A door hinge with three screw heads sits in plain view on the upper right corner of a laboratory oven. Design a cover for it that pushes on by hand.

Datum: the cabinet's upper right front corner; x right, y back, z up.

- Hinge: 3 mm plate on top and side. On top it reaches from x -26 to the side and from y -43 to 53; on the side, from y 17 to 53 and down to z -22. In front of y 17 the top plate ends at x -4 on the right, and from y 0 forward its left edge runs in from x -26 to x -19 at y -43.
- Screw heads: up to 10 mm across, standing 6.4 mm off top and side. They are at x -17, y 24 and 46, and on the side at y 35, z -15.
- Holes for the cover: 5 mm, at (-12, -18) and (-17, 35), countersunk from below to 7.8 across and 1.4 deep.
- Door: its top swings past at z -1, in front of the cabinet.

The cover carries no load. It is wiped with alcohol, and the metal under it may reach 70 °C. 2,000 a year.

The cover has to hide hinge and screws, hold without screws of its own and stay out of the door's way. It is moulded in ABS, which keeps its shape at 70 °C and needs no paint.

It is a shell with 1.8 mm walls and 1° of draft. It stands 10 mm above the cabinet and 9 beside it, which leaves over 1 mm round the screw heads. The side skirt hangs to z -24, 2 mm below the hinge. In front the rim ends at z 0, so the door passes 1 mm beneath.

Two pegs grow from the roof into the 5 mm holes. Each is slit, and its barbs, 5.6 across, close up in the hole and spring out in the countersink. The tips end inside the plate, clear of the door. The pegs are hollow, with walls of about 1.2 mm; solid ones would leave sink marks in the visible roof.

The skirt's rim slopes from 0.5 to 2 mm off the cabinet's side, so the stepped parting of the mould closes on a slope.

CAD program (build123d, mm):

```python
"""Hinge cover."""

import math
from build123d import *

PLATE = 3
DRAFT, ROOT_R = math.tan(math.radians(1)), 0.5  # of mouldings: walls, inside corners
PROUD = 75
PIVOT_Y = -35
HINGE_Y0, HINGE_Y1, HINGE_IN, HINGE_DOWN = 17, 53, 26, 22  # the upper bracket's seat on the corner
HINGE_MID = (HINGE_Y0 + HINGE_Y1) / 2
HINGE_SCREW_IN = 17
CAP_PEGS, CAP_PEG_D, CAP_SINK, CAP_H, CAP_WALL = [(-12, -18), (-HINGE_SCREW_IN, HINGE_MID)], 5, 1.4, 10, 1.8
CUT = Mode.SUBTRACT


def outline(*corners):
    """A face through corners (u, v) or (u, v, radius)."""
    with BuildSketch() as sketch:
        Polygon(*[c[:2] for c in corners], align=None)
        for u, v, radius in (c for c in corners if len(c) == 3):
            fillet(sketch.vertices().sort_by_distance((u, v, 0))[0], radius)
    return sketch.sketch


def oblongs(w, h, r=0, places=((0, 0),)):
    with BuildSketch() as sketch:
        with Locations(*places):
            RectangleRounded(w, h, r) if r else Rectangle(w, h)
    return sketch.sketch


def extrude_x(sketch, x0, x1, mode=Mode.ADD):
    """The sketch lies in y, z."""
    extrude(Plane.YZ.offset(x0) * sketch, x1 - x0, dir=(1, 0, 0), mode=mode)


def extrude_y(sketch, y0, y1, mode=Mode.ADD):
    """The sketch lies in x, z."""
    extrude(Plane.XZ.offset(-y0) * sketch, y1 - y0, dir=(0, 1, 0), mode=mode)


def extrude_z(sketch, z0, z1, mode=Mode.ADD):
    """The sketch lies in x, y."""
    extrude(Plane.XY.offset(z0) * sketch, z1 - z0, dir=(0, 0, 1), mode=mode)


def loft_z(first, z0, second, z1, mode=Mode.ADD):
    """A body with draft between two like sketches."""
    loft([Plane.XY.offset(z0) * first, Plane.XY.offset(z1) * second], ruled=True, mode=mode)


def revolve_z(*corners, mode=Mode.ADD, about=(0, 0)):
    """Corners are (radius, z)."""
    revolve(Pos(*about) * (Plane.XZ * outline(*corners)), Axis((*about, 0), (0, 0, 1)), mode=mode)


def hinge_cover_body(inset):
    """The cover's outside, or with inset its hollow."""
    left, nose, out = -HINGE_IN - 3 + inset, PIVOT_Y - 12 + inset, 9 - inset
    y0, y1, top, low = HINGE_Y0 - 3 + inset, HINGE_Y1 + 3 - inset, CAP_H - inset, -HINGE_DOWN - 4

    def plan(z):
        d = z * DRAFT
        r = 3 - inset
        return outline((left + d, y1 - d, r), (left + d, -8, 30), (left + 6 + d, nose + d, r), (-inset - d, nose + d, r),
                       (-inset - d, y0 + d, 1 + inset), (out - d, y0 + d, r), (out - d, y1 - d, r))

    with BuildPart() as part:
        loft_z(plan(low), low, plan(top), top)
        fillet(part.edges().group_by(Axis.Z)[-1], 2.5 - inset)
    return part.part


def cabinet_corner():
    """The hinge cover's rim follows this, seen from the front."""
    low = -HINGE_DOWN - 2
    return outline((-80, 0), (-80, -60), (60, -60), (60, low), (2, low), (0.5, 0))


def cover_peg():
    """Hollow, so that the roof doesn't sink over it, and slit; a barb on each half snaps into the hinge's countersink."""
    r, barb, roof = CAP_PEG_D / 2 + 0.05, CAP_PEG_D / 2 + 0.3, CAP_H - CAP_WALL
    with BuildPart() as part:
        revolve_z((r - 0.5, 0.1), (r - 0.2, 0.1), (barb, CAP_SINK - 0.5), (barb, CAP_SINK - 0.3), (r, CAP_SINK - 0.05), (r - 0.5, CAP_SINK))
        extrude_z(oblongs(3, 2 * CAP_PEG_D), 0, PLATE, Mode.INTERSECT)
        revolve_z((r - 1.2, 0.1), (r - 0.3, 0.1), (r, 0.8), (r, PLATE), (r + 0.05, roof, ROOT_R), (r + 1, roof), (0, roof + 1), (0, roof), (r - 1.3, roof))
        extrude_x(outline((-0.7, 0), (0.7, 0), (0.55, roof), (-0.55, roof)), -CAP_PEG_D, CAP_PEG_D, CUT)
    return part.part


with BuildPart() as part:
    add(hinge_cover_body(0))
    add(hinge_cover_body(CAP_WALL), mode=CUT)
    extrude_y(cabinet_corner(), -PROUD, PROUD, CUT)
    with Locations(*[Location(peg, turn) for peg, turn in zip(CAP_PEGS, (0, 90))]):
        add(cover_peg())

result = part.part
```
